The engine of a pusher aircraft sits in the tapering tail of the fuselage, and this part closes the bay from above, between the wing roots. Measure aft from the fuselage shell's rear edge, and up from the upper edge of the two removable side panels. The bay is 641 mm long; its crown falls from about 158 to 34 mm, and it is some 700 mm wide in front. The side panels, whose inner faces lie 1.85 mm inside the fuselage's outline, overlap this part and are held to it by M4 screws at 156, 346 and 516 mm on each side, which turn into anchor nuts, 14 mm across, bonded to its inside. Four M4 angle nuts on the firewall wait at 26 mm. A scoop bonded on top feeds air within 150 mm of the centre line, between 20 and 260 mm aft, and the engine needs roughly 0.3 m³/s of it. Ten a year.

A shallow double-curved lid at ten a year suits thermoformed ABS. The wall is 2 mm.

The outer face lies 2 mm inside the fuselage's outline. That leaves a 0.15 mm gap under the side panels. The edges reach 27 mm below the panels' upper edge, enough for a row of M4 screws. The panels can come off sideways while this part stays in place.

Air enters through twelve 50 mm holes under the scoop, 23,600 mm² in all. At 0.3 m³/s it passes at about 13 m/s, well below flight speed. Separate holes leave webs of at least 12 mm, so the crown keeps its shape, and they can be drilled after forming.

Ten 4.5 mm holes take the screws: four at the firewall and three along each side.

CAD program (CadQuery, mm):

```python
"""Cowling top. x runs across from the middle, y aft, z up. The rear edge of the fuselage (pod) shell is at y = 604, the side panels' upper edge at z = 1205."""

import math
import cadquery as cq

SEAM = 0.08  # each of two butted skins stops this short of their joint
DRAFT = math.tan(math.radians(2))
CLEAR = {3: 3.4, 4: 4.5, 5: 5.5, 6: 6.6, 8: 9, 10: 11}
POD_ROWS = (
    (-1300, 14, 751, 760, 769, 2.2, 2.2),
    (-1290, 62, 727, 757, 789, 2.4, 2.2),
    (-1260, 126, 701, 752, 814, 2.6, 2.2),
    (-1200, 196, 671, 748, 848, 2.8, 2.3),
    (-1100, 260, 630, 748, 895, 3.0, 2.4),
    (-900, 325, 548, 765, 1008, 3.2, 2.7),
    (-700, 370, 478, 790, 1130, 3.4, 3.0),
    (-450, 403, 422, 830, 1262, 3.6, 3.6),
    (-150, 422, 400, 890, 1360, 3.8, 4.8),
    (200, 416, 400, 945, 1408, 3.8, 5.2),
    (400, 392, 410, 965, 1398, 3.8, 5.2),
    (600, 352, 448, 990, 1364, 3.6, 5.0),
    (800, 302, 565, 1015, 1324, 3.2, 4.2),
    (1000, 238, 745, 1045, 1286, 2.8, 3.2),
    (1150, 176, 900, 1080, 1256, 2.4, 2.6),
    (1270, 116, 1018, 1122, 1234, 2.1, 2.1),
)
POD_WALL = 4
COWL_WALL = 2
NOSE_Y, COWL_Y, COWL_END = POD_ROWS[0][0], 604, 1245
SCOOP_FOOT = 1200
INLETS, INLET_D = [(x, y) for x in (34, 96) for y in (690, 755, 820)], 50  # under the scoop
COWL_SEAM, COWL_LAP = 1205, 27
RIM_Y, TOP_SCREWS = 630, (31, 54)  # degrees round a half
LAP_SCREWS = ((760, 28), (950, 31), (1120, 36))


def faired(rows, count=1500):
    """Rows at even steps, on curves that pass through the given ones and never overshoot them."""
    steps = [math.hypot(b[0] - a[0], max(abs(v - u) for u, v in zip(a[1:5], b[1:5]))) for a, b in zip(rows, rows[1:])]
    rates = [[(v - u) / h for u, v in zip(a, b)] for a, b, h in zip(rows, rows[1:], steps)]
    slopes = [rates[0], *([2 * p * q / (p + q) if p * q > 0 else 0 for p, q in zip(a, b)] for a, b in zip(rates, rates[1:])), rates[-1]]
    table = []
    for i in range(count):
        s, k = i * sum(steps) / (count - 1), 0
        while k < len(steps) - 1 and s > steps[k]:
            s, k = s - steps[k], k + 1
        t, h = s / steps[k], steps[k]
        table.append([(1 + 2 * t) * (1 - t) ** 2 * a + t * (1 - t) ** 2 * h * p + t * t * (3 - 2 * t) * b + t * t * (t - 1) * h * q for a, b, p, q in zip(rows[k], rows[k + 1], slopes[k], slopes[k + 1])])
    return table


def row_number(table, y):
    return min(sum(row[0] <= y for row in table), len(table) - 1)


def rim(row, turn):
    """A point of a row's outline, from its belly (-90 degrees) round the +x side to its crown (90), with draft."""
    y, wide, low, mid, high, under, over = row
    sine, cosine = math.sin(math.radians(turn)), abs(math.cos(math.radians(turn)))
    power = under + (over - under) * (1 + sine) / 2
    reach = (cosine**power + abs(sine) ** power) ** (-1 / power)
    x, rise, centre = (wide + 2) * reach * cosine - 2, reach * sine, (low + high) / 2
    return cq.Vector(x, y, centre + (high - low) / 2 * rise + (mid - centre) * (1 - rise**2) - DRAFT * x * rise)


def surface(table, k, turn):
    """Point, lengthwise tangent and outward normal of the hull."""
    along = rim(table[min(k + 1, len(table) - 1)], turn) - rim(table[max(k - 1, 0)], turn)
    round_it = rim(table[k], min(turn + 0.5, 90)) - rim(table[k], max(turn - 0.5, -90))
    return rim(table[k], turn), along, along.cross(round_it).normalized()


def hull(table, y0, y1, count, inset=0):
    """The +x half of a smooth body, that far inside its skin. A skirt carries it 14 past the middle plane."""
    wires = []
    first, last = max(row_number(table, y0) - 1, 0), row_number(table, y1)
    for i in range(count):
        spots = [surface(table, round(first + (last - first) * i / (count - 1)), turn) for turn in range(-90, 91, 15)]
        moved = [point - normal * inset for point, _, normal in spots]
        y = sum(p.y for p in moved) / len(moved)
        points = [p + along * ((y - p.y) / along.y) for p, (_, along, _) in zip(moved, spots)]
        ways = [cq.Vector(1, 0, DRAFT) * (points[1] - points[0]).Length, cq.Vector(-1, 0, DRAFT) * (points[-1] - points[-2]).Length]
        skirt = [points[-1], cq.Vector(-14, y, points[-1].z + 1), cq.Vector(-14, y, points[0].z - 1), points[0]]
        side = cq.Edge.makeSpline(points, tangents=ways, parameters=list(range(len(points))), scale=False)
        wires.append(cq.Wire.assembleEdges([side, *(cq.Edge.makeLine(a, b) for a, b in zip(skirt, skirt[1:]))]))
    return cq.Solid.makeLoft(wires)


def landing(body, start, way):
    """Where a line meets the right side of a body, and the outward normal there."""
    inside = cq.Edge.makeLine(start, start + way * 60).intersect(body)
    at = min((v.Center() for v in inside.Vertices()), key=lambda p: (p - start).Length)
    skin = max(body.Faces(), key=lambda f: f.Area())
    return at, skin.normalAt(at).normalized()


def on_skin(body, table, y, turn):
    at, _, normal = surface(table, row_number(table, y), turn)
    way = cq.Vector(-normal.x, 0, -normal.z).normalized()
    return landing(body, cq.Vector(at.x, y, at.z) - way * 20, way)


def skin_hole(at, normal):
    """For an M4 screw, at a point of the skin's inside, along the outward normal."""
    return cq.Solid.makeCylinder(CLEAR[4] / 2, POD_WALL + 4, at - normal * 2, normal)


pod_table = faired(POD_ROWS)
outer = hull(pod_table, NOSE_Y, POD_ROWS[-1][0], 28, POD_WALL - COWL_WALL)
inner = hull(pod_table, NOSE_Y, POD_ROWS[-1][0], 28, POD_WALL)

bounds = cq.Workplane("XY", origin=(0, COWL_Y + SEAM, COWL_SEAM - COWL_LAP)).box(
    4000, COWL_END - COWL_Y - SEAM, 3000, centered=False
)
inlets = cq.Workplane("XY", origin=(0, 0, SCOOP_FOOT)).pushPoints(INLETS).circle(INLET_D / 2).extrude(800)

part = cq.Workplane(obj=outer).intersect(bounds).cut(cq.Workplane(obj=inner)).cut(inlets)
for y, turn in [*((RIM_Y, turn) for turn in TOP_SCREWS), *LAP_SCREWS]:
    part = part.cut(cq.Workplane(obj=skin_hole(*on_skin(inner, pod_table, y, turn))))

result = part.union(part.mirror("YZ"))
```
